Design the central shaft of an electric gripper. In boost it takes 5.0 Nm from a pressed-on hub and drives two racks on opposite sides.

Heights are from the top of its lower bearing:
- Ball bearing 695 (5 x 13 x 4 mm), from −4 to 0.
- Three sintered bushes of 6 mm bore, between 0.1 and 20.2. They are pressed into loose gears and turn on the shaft; the worst presses with 250 N at 17.
- Hub with a 9 mm bore, from 20.3 to 37.8.
- Racks of module 0.8, 20° pressure angle, between 38 and 45. Their pitch lines lie 5.84 mm from the axis, and they move 35.2 mm a turn.
- Bronze bush, bored 4 mm and closed to 3.985 when fitted, from 45 to 49.2.
- A small encoder gear with a 4 mm bore, bonded on from −12.5 to −4.

The racks are lowered over the shaft endwise during assembly. It runs at 94 rpm. We make 1,500 a year.

35.2 mm a turn at module 0.8 means 14 teeth, with a pitch radius of 5.6 mm. The racks lie 0.24 mm further out, so the teeth are shifted by 0.3 module, which also avoids undercut.

The pinion is cut in one piece with the shaft. Its root, 9.7 mm, stands above the 9.03 mm hub seat, so the hob runs out freely and the hub is pressed on from below. At that seat 5.0 Nm gives 35 MPa of shear. The longest plain length, 5.97 mm across, carries no drive torque, but 250 N bends it to about 140 MPa.

Diameters step down from the pinion both ways: 9.03, 5.97, 5.005 and 3.97 mm below, a 3.95 mm journal above. Every piece can thus be threaded on from its own end. The pinion's upper tooth ends have a 0.8 mm chamfer, to lead the racks into mesh.

16MnCr5 is turned, hobbed and case-hardened for the teeth and running surfaces, then ground on all seats.

The model, in CadQuery:

```python
"""Output shaft. It is built from the top of its lower bearing, as in the brief.
Names that end in _Z are heights above the gripper's mounting face, from which that bearing's top lies at 32."""

import math
import cadquery as cq


def polar(radius, angle, about=(0, 0)):
    return about[0] + radius * math.cos(math.radians(angle)), about[1] + radius * math.sin(math.radians(angle))


LEAD = 0.3  # lead-in of seats and bores
PRESS = 0.03
RUN = 0.03  # play in the sintered bushes and in the encoder gear's bonded bore
RING_FIT = 0.005  # k5 under the bearing's inner ring
DECK_Z = (27, 32)
SLOT_ROOF_Z = 77
PRESSURE_ANGLE, BACKLASH = 20, 0.04
RACK_PINION = (0.8, 14, 0.3)


def tip_d(gear):
    return round(gear[0] * (gear[1] + 2 + 2 * gear[2]), 2)


RACK_LEAD = 0.8
MAIN_BEARING = (5, 13, 4)
BUSH = (6, 8, 6)  # sintered, pressed in on a sizing mandrel
END_PLAY = 0.1
HUB_Z = 52.3
HUB_H = 17.5
HUB_SEAT_D = 9  # its press fit holds ten times the boost torque, and is tight, as the hub carries a seal
TAIL_D, TAIL_Z, JOURNAL_D, JOURNAL_L = 4, 19.5, 4, 4
JOURNAL_PLAY = 0.05  # its bush closes by 0.015 when pressed in
SHAFT_SEAT = (HUB_Z - DECK_Z[1], HUB_Z - DECK_Z[1] + HUB_H)
RACK_PINION_TEETH = (SHAFT_SEAT[1], SLOT_ROOF_Z - DECK_Z[1] - 2 * END_PLAY)
SHAFT_TURNED = [(TAIL_D - RUN, TAIL_Z - DECK_Z[1], LEAD), (TAIL_D - RUN, -MAIN_BEARING[2], 0),
                (MAIN_BEARING[0] + RING_FIT, -MAIN_BEARING[2], 0.1), (MAIN_BEARING[0] + RING_FIT, 0, 0),
                (BUSH[0] - RUN, 0, 0.1), (BUSH[0] - RUN, SHAFT_SEAT[0], 0), (HUB_SEAT_D + PRESS, SHAFT_SEAT[0], LEAD), (HUB_SEAT_D + PRESS, SHAFT_SEAT[1], 0),
                (tip_d(RACK_PINION), RACK_PINION_TEETH[0], 0.2), (tip_d(RACK_PINION), RACK_PINION_TEETH[1], RACK_LEAD),
                (JOURNAL_D - JOURNAL_PLAY, RACK_PINION_TEETH[1], 0), (JOURNAL_D - JOURNAL_PLAY, RACK_PINION_TEETH[1] + JOURNAL_L, LEAD)]


def chamfered(steps):
    """The (radius, height) points of a turned contour, its corners broken."""
    points = [(0, steps[0][1]), *[(d / 2, z) for d, z, _ in steps], (0, steps[-1][1])]
    out = []
    for before, here, after, (_, _, c) in zip(points, points[1:], points[2:], steps):
        toward = lambda p: tuple(h + c * (q - h) / math.dist(p, here) for h, q in zip(here, p))
        out += [toward(before), toward(after)] if c else [here]
    return out


def turned(steps):
    low, high = steps[0][1], steps[-1][1]
    profile = [*chamfered(steps), (0, high), (0, low)]
    return cq.Workplane("XZ").polyline(profile).close().revolve(360, (0, 0, 0), (0, 1, 0))


def tooth_gaps(gear, z0, z1):
    """The gaps between involute teeth; a tooth points along +X."""
    m, teeth, shift = gear
    alpha = math.radians(PRESSURE_ANGLE)
    base, root, out = m * teeth / 2 * math.cos(alpha), m * (teeth / 2 - 1.25 + shift), tip_d(gear) / 2 + 0.1
    involute = lambda a: math.tan(a) - a
    half_tooth = (math.pi / 2 + 2 * shift * math.tan(alpha) - BACKLASH / m) / teeth + involute(alpha)
    flank = lambda r, side: polar(r, side * math.degrees(math.pi / teeth - half_tooth + involute(math.acos(min(base / r, 1)))))
    middle = (2 * base + out) / 3
    gap = (
        cq.Workplane("XY", origin=(0, 0, z0))
        .moveTo(*flank(root, 1))
        .lineTo(*flank(base, 1))
        .threePointArc(flank(middle, 1), flank(out, 1))
        .threePointArc((out, 0), flank(out, -1))
        .threePointArc(flank(middle, -1), flank(base, -1))
        .lineTo(*flank(root, -1))
        .close()
        .extrude(z1 - z0)
        .val()
    )
    return cq.Workplane("XY").polarArray(0, 180 / teeth, 360, teeth).eachpoint(lambda loc: gap.moved(loc))


shaft = turned(SHAFT_TURNED).cut(tooth_gaps(RACK_PINION, *RACK_PINION_TEETH))

result = shaft
```
